This is the frame at the front end of a drone's nose-leg socket. It ties the socket to the skins and supports the battery floor. Datum: z up from the ground, y from the centreline; the frame's front face is at x 243.

The skin there is 1.0 mm thick. Its outside is a superellipse, exponent 2.5, from z 168.7 to z 316, half width 76.6, and the skin stops at z 286 under a hatch. The socket, 16 wide from z 171.5 to 193, butts on your rear face at x 246. The floor, 86 wide, lies on you at z 193. The packs on it are 91.5 wide and reach z 270.

A long driver must pass to four M4 bolts behind you, at y ±59, z 218 and y ±58, z 272. Three 1.6 mm leads run through at y -26, z 184. The leg's foot stands almost straight below you, so a 3 g landing puts about 290 N upward on you. Make 120 a year.

A flat frame with a curved outline and a few holes is a laser job. Birch plywood, 3 mm thick and varnished, is light, stiff on edge and glues well to the skins.

The packs turn it into a U. The gap between its arms is 95 mm, which clears the packs by 1.75 mm a side, and the arms stop at z 285, just under the hatch's edge. The outline leaves 0.17 mm for glue, with small flats at keel and flanks; the one at the keel keeps it off the skin's seam.

Below the floor a web about 21.6 mm deep is left. If the skins held it only at points 120 mm apart, 290 N in the middle would give 8.7 N m and about 37 MPa, close to what birch plywood carries. It is glued to the skins along its whole curved edge, so the real stress is lower.

Four 9 mm holes let the driver through to the bolts. Two more, at y ±26, include the one that the leads use.

CAD program (OpenSCAD, mm):

```openscad
// Strut frame, at the front end of the nose strut's socket. It lies flat: x is the drone's y, y is its z, and z runs aft from the front face.

$fn = 96;

SIDES = [-1, 1];  // port, starboard
BOND = 0.17;  // glue line on a formed skin
PLY = 3;
HULL = [[0, 224, 228, 2, 2], [4, 219, 233, 7, 2], [15, 210, 244, 17, 2.1], [25, 202, 252, 25, 2.2], [47, 191, 265, 38, 2.3],
        [78, 183, 279, 49, 2.4], [121, 177, 291, 60, 2.5], [179, 172, 304, 70, 2.5], [269, 168, 320, 78, 2.5],
        [361, 167, 330, 80, 2.5], [480, 167, 336, 80, 2.5], [561, 168, 331, 79, 2.5], [700, 172, 316, 73, 2.5],
        [820, 176, 304, 64, 2.5], [961, 182, 293, 52, 2.4], [1064, 186, 283, 43, 2.3], [1175, 191, 266, 34, 2.1],
        [1280, 198, 248, 25, 2], [1300, 199, 244, 23, 2]];
HULL_WALL = 1.0;
HATCH_Z = 286;
STRUT_FRAME_X = 243;
FRAME_FLAT = 1.5;  // flats leave the skins' seams and flanks free
JOINT_BOLTS = [for (p = [[59, 218], [58, 272]], side = SIDES) [side * p[0], p[1]]];
BATTERY_FLOOR_Z = 193;
PACK = [185, 45, 73];
LOOM_HOLE = [-26, 184];  // the nose's leads run under the floors

eps = 0.01;

function rate(rows, i) = (rows[i + 1] - rows[i]) / (rows[i + 1][0] - rows[i][0]);

function slope(rows, i) =
    let (p = rate(rows, max(i - 1, 0)), q = rate(rows, min(i, len(rows) - 2)))
    [for (j = [0 : len(p) - 1]) p[j] * q[j] > 0 ? 2 * p[j] * q[j] / (p[j] + q[j]) : 0];

// A cubic from a to b, with slopes p and q at its ends, over a length h.
function cubic(a, b, p, q, t, h = 1) =
    (1 + 2 * t) * pow(1 - t, 2) * a + t * pow(1 - t, 2) * h * p
    + t * t * (3 - 2 * t) * b + t * t * (t - 1) * h * q;

// The row at x, on smooth curves through the given rows.
function between(rows, x) =
    let (k = min(max(len([for (row = rows) if (row[0] <= x) 1]) - 1, 0), len(rows) - 2),
         h = rows[k + 1][0] - rows[k][0],
         t = (x - rows[k][0]) / h,
         row = cubic(rows[k], rows[k + 1], slope(rows, k), slope(rows, k + 1), t, h))
    [for (j = [1 : len(row) - 1]) row[j]];

// Bottom, top, half width and fullness of a body at x, a wall's thickness inside its surface.
function station(rows, x, inset = 0) =
    let (s = between(rows, x),
         d = between(rows, x + 0.5) - between(rows, x - 0.5),
         lean = [for (j = [0 : 2]) norm([1, d[j]])])
    [s[0] + inset * lean[0], s[1] - inset * lean[1], s[2] - inset * lean[2], s[3]];

// Slopes of the smooth spline through evenly timed points, from its first and last slope.
function spline_slopes(p, first, last, c = 0, i = 1) =
    let (rest = i == len(p) - 1
            ? [last]
            : spline_slopes(p, (3 * (p[i + 1] - p[i - 1]) - first) / (4 - c), last, 1 / (4 - c), i + 1))
    concat([first - c * rest[0]], rest);

function spline(p, first, last, count = 24) =
    let (m = spline_slopes(p, first, last))
    concat([for (i = [0 : len(p) - 2], k = [0 : count - 1]) cubic(p[i], p[i + 1], m[i], m[i + 1], k / count)],
           [p[len(p) - 1]]);

function about(middle, size) = [middle - size / 2, middle + size / 2];

// A body's section in the flat: two flanks that meet at the keel and the crown with a little draft.
module oval(low, high, half, full) {
    points = [for (k = [0 : 12])
        let (a = 180 * k / 12,
             r = pow(pow(abs(cos(a)), full) + pow(abs(sin(a)), full), -1 / full))
        [half * r * sin(a), (low + high) / 2 + (high - low) / 2 * r * cos(a)]];
    ways = [for (way = [1, -1]) [way, -0.03] * (half * PI / 12)];
    flank = spline(points, ways[0], ways[1]);
    polygon(concat(flank, [for (i = [len(flank) - 2 : -1 : 1]) [-flank[i][0], flank[i][1]]]));
}

// A rectangle between limits.
module panel(x, y) {
    translate([x[0], y[0]])
        square([x[1] - x[0], y[1] - y[0]]);
}

// What fits inside the skins at a station, as (y, z).
module frame_outline(x, gap = BOND) {
    a = station(HULL, x, HULL_WALL + gap);
    b = station(HULL, x + PLY, HULL_WALL + gap);
    low = max(a[0], b[0]);
    high = min(a[1], b[1]);
    half = min(a[2], b[2]);
    intersection() {
        oval(low, high, half, a[3]);
        panel(about(0, 2 * (half - FRAME_FLAT)), [low + FRAME_FLAT, high - FRAME_FLAT]);
    }
}

difference() {
    linear_extrude(PLY)
        difference() {
            frame_outline(STRUT_FRAME_X);
            panel([-80, 80], [HATCH_Z - 1, 340]);
            panel(about(0, 2 * PACK[1] + 5), [BATTERY_FLOOR_Z, 340]);
        }
    for (p = concat(JOINT_BOLTS, [LOOM_HOLE, [-LOOM_HOLE[0], LOOM_HOLE[1]]]))
        translate([p[0], p[1], -eps])
            cylinder(r = 4.5, h = PLY + 2 * eps);
}
```
